The battery hatch closes the rover's floor from below and must keep out sand and splashed water. Specify the seal.

A groove runs round the hatch's upper face, 7 mm wide and 2 mm deep. Its middle line is a rectangle of 223.8 × 325 mm with 4 mm corner radii. The floor above is flat sheet with an opening of 221 × 318 mm on the same centre. Screws pull hatch and floor together until metal meets metal. They are about 80 to 120 mm apart, and the sheet between them is not perfectly flat.

The hatch comes off at every battery change, and the seal must stay on it. Two a year.

Widely spaced screws and thin sheet need a soft seal, so I use closed-cell EPDM foam rather than solid rubber. At 3 mm thick in a 2 mm groove it is squeezed by a third when the metal faces meet, and the groove prevents more.

The strip is 6 mm wide, which leaves 0.5 mm on each side in the groove. Its centre follows the groove's line, corners included. Along the two 325 mm sides the opening's edge comes close, so only 4.4 mm of the width bears on the floor there; along the other two the whole width does.

I cut it as one closed frame, since a joint would be the first place to leak. A laser cuts it from sheet without a tool. The adhesive back keeps it on the hatch at every battery change.

CAD program (build123d, mm):

```python
"""Battery gasket. x and y start from the rover's middle, so the opening's centre lies at x = -255.5; z = 0 is the groove's floor."""

import math
from types import SimpleNamespace as Sizes
from build123d import *

BOX = Sizes(rear=-380, front=392, half=185, low=273, t=3.04, bend=3.04, lip=1.5)
WALL_T = 7.94
BULKHEAD_X = 135
WALL_XS = (BOX.rear + WALL_T / 2, -BULKHEAD_X, BULKHEAD_X, BOX.front - WALL_T / 2)
HATCH = Sizes(t=4.76, wide=354, opening=318, inset=10, lap=5.5, corner=6, seal=(8.6, 162.5), screw_y=171)  # battery, boards and computer come out through the floor; seal: the gasket's middle line, inside the walls' screws and from the rover's middle
GASKET = Sizes(wide=6, t=3, groove=7, deep=2, corner=4)  # closed frames of foam in the deck and both hatches, squeezed by a third
REAR_BAY = WALL_XS[:2]
Z = Vector(0, 0, 1)


def outline(points):
    """A face through corners (x, y) or (x, y, radius)."""
    corners, ends, edges = [Vector(p[0], p[1]) for p in points], [], []
    for k, p in enumerate(points):
        here = corners[k]
        back, on = (corners[k - 1] - here).normalized(), (corners[(k + 1) % len(points)] - here).normalized()
        r, half = p[2] if len(p) > 2 else 0, math.acos(max(-1, min(1, back.dot(on)))) / 2
        ends.append((here + back * r / math.tan(half), here + (back + on).normalized() * r * (1 / math.sin(half) - 1), here + on * r / math.tan(half)) if r else (here, None, here))
    for before, (a, middle, b) in zip(ends[-1:] + ends, ends):
        if (a - before[2]).length > 1e-6:
            edges.append(Edge.make_line(before[2], a))
        if middle is not None:
            edges.append(Edge.make_three_point_arc(a, middle, b))
    face = Face(Wire(edges))
    return face if face.normal_at().Z > 0 else -face


def grown(face, by):
    return Face(face.outer_wire().offset_2d(by))


def border(face, outside, inside):
    """A closed frame along a face's edge."""
    return grown(face, outside) - grown(face, -inside)


def gasket_line(xs, seal):
    """The middle line of a gasket between two walls."""
    x0, x1, half = xs[0] + seal[0], xs[-1] - seal[0], seal[1]
    return outline([(x, y, GASKET.corner) for x, y in ((x0, -half), (x1, -half), (x1, half), (x0, half))])


line = gasket_line(REAR_BAY, HATCH.seal)

with BuildPart() as gasket:
    extrude(border(line, GASKET.wide / 2, GASKET.wide / 2), GASKET.t, dir=Z)

result = gasket.part
```
